This flange closes the gear end of an oil-filled conveyor drum and turns with it on a fixed shaft. It is never removed. Datum: the outer end of the main bearing.

- Shell: 127 mm outside, bored 121 mm for 32 mm; its end lies 6 mm inside the datum.
- Main bearing: 52 x 15 mm, just inside the datum, loaded with 500 N by the belt and, through the ring gear, with 1.4 kN at the rated 60 N m or 3.8 kN at peak torque.
- Outside the datum: a 42 mm shaft seal up to 6.5 mm, then a 51 mm seal adapter.
- Ring gear: 104 mm across, from 16 to 36 mm inside. Its slot needs a 5 mm pin, centred 32 mm inside and standing in by 2 mm.
- A pinion comes within 16.5 mm of the datum, up to 45.3 mm off the axis. Fixed parts begin 38 mm inside and 15.5 mm outside.
- A data plate, 113 mm across with an 82 mm hole and 0.8 mm thick, lies flush outside.
- Torque: 164 N m peak, either way.
- Oil at 0.3 bar inside, hose water outside.
- 600 a year.

One sand casting in grey iron joins shell, ring gear, bearing and seals. At 600 a year it needs only patterns, and spigot, ring gear seat and bearing seat can be turned in one chucking, so the ring gear runs true to the bearing.

The spigot is 121.09 mm across and 30 mm long, pressed and bonded into the shell. The peak of 164 N m is 2.7 kN at its surface. Over π x 121 x 28 mm that is 0.25 MPa, so no screws are needed. Inside it, the ring gear's seat leaves a wall of 8.5 mm. A radial 5 mm hole there holds a 10 mm pin wholly below the spigot's surface.

The bearing goes in from inside against a 5 mm shoulder. Its boss ends 15 mm in, which leaves 1.5 mm to the pinion. A hub 12 mm high carries the seal and the adapter. The web is 8 mm thick, or 7.2 mm under the recess for the data plate.

The part in OpenSCAD (millimetres):

```openscad
// Gear flange.

$fn = 180;
eps = 0.01;

RIM_W = 6;
RIM_D = 126;
SHELL_D = 127;
HUB_D = 75;
HUB_H = 12;
SEAT_D = 121;
BOSS_D = 62;  // round the bearing, on the inside
WEB = 8;
PLATE_D = 113;
PLATE_BORE = 82;
PLATE_T = 0.8;
PLATE_PLAY = 1;
MAIN_D = 52;
MAIN_W = 15;
SEAL_D = 42;
SEAL_LAND = 6.5;
ADAPTER_D = 51;
TIGHT_LARGE = 0.09;
MAIN_SEAT = MAIN_D - 0.02;
RING_D = 104;
RING_W = 20;
RING_Z = -16;
PIN_D = 5;
PIN_Z = -32;

function unit(v) = v / norm(v);
function point(corner) = [corner[0] / 2, corner[1]];

// Points that replace corner p, with u and v the directions to its neighbours.
function chamfer(p, u, v, size) = [p + size * u, p + size * v];
function fillet(p, u, v, r) =
    let (
        half = acos(u * v) / 2,
        centre = p + unit(u + v) * r / sin(half),
        start = p + u * r / tan(half) - centre,
        a = atan2(start[1], start[0]),
        sweep = -sign(cross(u, v)) * (180 - 2 * half),
        n = ceil($fn * abs(sweep) / 360)
    )
    [for (i = [0:n]) centre + r * [cos(a + sweep * i / n), sin(a + sweep * i / n)]];

function blend(before, corner, after) =
    let (
        p = point(corner),
        u = unit(point(before) - p),
        v = unit(point(after) - p)
    )
    len(corner) == 2 ? [p]
    : corner[2] == "fillet" ? fillet(p, u, v, corner[3])
    : chamfer(p, u, v, corner[3]);

// Profile to revolve about Z. A corner is [diameter, z], or [diameter, z, "chamfer" or "fillet", size].
module half_section(corners) {
    n = len(corners);
    polygon([
        for (i = [0:n - 1])
            each blend(corners[(i + n - 1) % n], corners[i], corners[(i + 1) % n])
    ]);
}

// The corners from the web over bearing seat, seal seats and hub to the rim.
flange_hub = [
    [BOSS_D + 2, -WEB, "fillet", 3],
    [BOSS_D, -MAIN_W],
    [MAIN_SEAT, -MAIN_W, "chamfer", 0.5],
    [MAIN_SEAT, 0],
    [SEAL_D, 0],
    [SEAL_D, SEAL_LAND, "chamfer", 0.5],
    [ADAPTER_D, SEAL_LAND],
    [ADAPTER_D, HUB_H, "chamfer", 0.5],
    [HUB_D - 2, HUB_H, "fillet", 2],
    [HUB_D, 0, "fillet", 2],
    [RIM_D, 0, "fillet", 1.5],
    [RIM_D, -RIM_W]
];

spigot = SEAT_D + TIGHT_LARGE;
mouth = RING_Z - RING_W;

module flange() {
    difference() {
        rotate_extrude()
            half_section(concat(flange_hub, [
                [spigot, -RIM_W],
                [spigot, mouth, "chamfer", 1],
                [RING_D, mouth, "chamfer", 0.5],
                [RING_D, RING_Z],
                [RING_D - 9, RING_Z],
                [RING_D - 18, -WEB, "fillet", 3]
            ]));
        translate([0, 0, PIN_Z])
            rotate([-90, 0, 0])
                cylinder(d = PIN_D, h = SHELL_D);
        translate([0, 0, -PLATE_T])
            linear_extrude(PLATE_T + eps)
                difference() {
                    circle(d = PLATE_D + PLATE_PLAY);
                    circle(d = PLATE_BORE - PLATE_PLAY);
                }
    }
}

flange();
```
